This shaft carries a robot's head and turns it 65 degrees to each side. Heights are from the underside of its lower bearing.

- Bearings with a 25 mm bore at 0 to 7 and 33 to 40 mm; then a 3 mm spacer and a pulley, 25 mm bore, from 43 to 59 mm. The shaft goes in from above.
- On top, at 140 mm, sits the head's yoke: 4 mm plate with a 22 mm centre hole, four 4.5 mm holes on a 16 mm radius, 45 degrees off straight ahead and straight back, and a 4.1 mm hole at the same radius, on the robot's left, for its angle.
- An 8 mm pin must point forward at 69 mm height and reach 44 mm from the axis, to signal and limit the turn.
- A bundle of leads about 12 mm thick passes up the middle.
- From 118 mm upward the surrounding sleeve has a 45 mm bore.
- A push on the head: 50 N at 215 mm.
- 200 a year.

The leads come first: a 16 mm bore with chamfered mouths passes the bundle with room to twist. Round that bore a 24.98 mm journal slides through bearings, spacer and pulley. At the upper bearing the push gives 50 N × 179 mm / 1,270 mm³ = 7 MPa, so turned 6061-T6 is ample.

At 59 mm the shaft steps out to 44 mm. That shoulder rests on the pulley, and the wide head leaves metal for four M4 threads on the 16 mm radius. A 21.95 mm pilot, 3 mm high, centres the yoke, and a 4 mm dowel hole sets its angle.

A radial hole at 69 mm, slightly undersize, grips the 8 mm pin. Below the lower bearing a groove with a 23.9 mm floor takes a circlip, so the shaft cannot be lifted out. It starts 0.2 mm below the bearing, and the shaft ends 5 mm below it.

The model, in CadQuery:

```python
"""Pan shaft. Hollow for the head's leads; z = 0 is the underside of the lower bearing, and -Y points forward."""

import math
import cadquery as cq

TAP_DRILL = {3: 2.5, 4: 3.3, 5: 4.2, 6: 5}
BLIND_THREAD, BLIND_DRILL = 14, 19  # depths of blind tapped holes
NECK_PLATE_Z, NECK_PLATE_T = 1102, 4
NECK_PLATE_TOP = NECK_PLATE_Z + NECK_PLATE_T
BEARING = (25, 37, 7)  # 6805
PAN_HOUSING_H = 40
PAN_FOOT = NECK_PLATE_TOP - PAN_HOUSING_H
SHAFT_D, SHAFT_BORE, SHAFT_SCREW_R, SHAFT_TOP, SHAFT_TAIL = 44, 16, 16, 1206, 5
SHAFT_PILOT = 21.95
SHAFT_PILOT_L = 3
DOWEL = (4, 10)
DOWEL_DEEP = 6
JOURNAL = BEARING[0] - 0.02  # g6: it slides through the inner rings, and retaining compound holds them
CLIP_SLOT, CLIP_FLOAT = 1.3, 0.2  # DIN 471, 25 x 1.2
SPACER_T = 3
PULLEY_L = 16
PULLEY_Z = NECK_PLATE_TOP + SPACER_T
FLAG_Z = 1135
FLAG_D = 8
FLAG_TIGHT = 0.03
CLIP_GROOVE = 23.9  # groove diameter


def sin(degrees):
    return math.sin(math.radians(degrees))


def cos(degrees):
    return math.cos(math.radians(degrees))


def tan(degrees):
    return math.tan(math.radians(degrees))


def circle_of(r, turns, x=0, y=0):
    return [(x + r * cos(a), y + r * sin(a)) for a in turns]


SHAFT_SCREWS = circle_of(SHAFT_SCREW_R, (45, 135, 225, 315))


def turned(*profile):
    """A body of revolution about z from its (radius, height) outline."""
    return cq.Workplane("XZ").polyline(profile).close().revolve(360, (0, 0, 0), (0, 1, 0))


def drill_point(d):
    return d / 2 * tan(31)


def blind_outline(m):
    """(radius, depth) of a blind tapped hole, from its point to its mouth."""
    r = TAP_DRILL[m] / 2
    return [(0, BLIND_DRILL + drill_point(2 * r)), (r, BLIND_DRILL), (r, BLIND_THREAD), (m / 2, BLIND_THREAD), (m / 2, 0)]


def blind_hole(m):
    return turned(*[(r, -depth) for r, depth in blind_outline(m)], (0, 0))


SHAFT_SHOULDER, SHAFT_L = PULLEY_Z + PULLEY_L - PAN_FOOT, SHAFT_TOP - PAN_FOOT

r, bore, low = JOURNAL / 2, SHAFT_BORE / 2, -CLIP_FLOAT - CLIP_SLOT
pilot, top, dowel = SHAFT_PILOT / 2, SHAFT_L + SHAFT_PILOT_L, (DOWEL[0] - FLAG_TIGHT) / 2
shaft = turned((bore + 1, -SHAFT_TAIL), (r - 0.8, -SHAFT_TAIL), (r, 0.8 - SHAFT_TAIL), (r, low), (CLIP_GROOVE / 2, low), (CLIP_GROOVE / 2, -CLIP_FLOAT), (r, -CLIP_FLOAT),
               (r, SHAFT_SHOULDER), (SHAFT_D / 2, SHAFT_SHOULDER), (SHAFT_D / 2, SHAFT_L), (pilot, SHAFT_L), (pilot, top - 0.5), (pilot - 0.5, top),
               (bore + 1, top), (bore, top - 1), (bore, 1 - SHAFT_TAIL))
dowel_hole = turned((0, 0), (dowel, 0), (dowel, -DOWEL_DEEP), (0, -DOWEL_DEEP - drill_point(DOWEL[0])))
shaft = shaft.cut(dowel_hole.translate((SHAFT_SCREW_R, 0, SHAFT_L)))
for x, y in SHAFT_SCREWS:
    shaft = shaft.cut(blind_hole(4).translate((x, y, SHAFT_L)))
flag_hole = cq.Workplane("XZ", origin=(0, 0, FLAG_Z - PAN_FOOT)).circle((FLAG_D - FLAG_TIGHT) / 2).extrude(SHAFT_D)
shaft = shaft.cut(flag_hole)

result = shaft
```
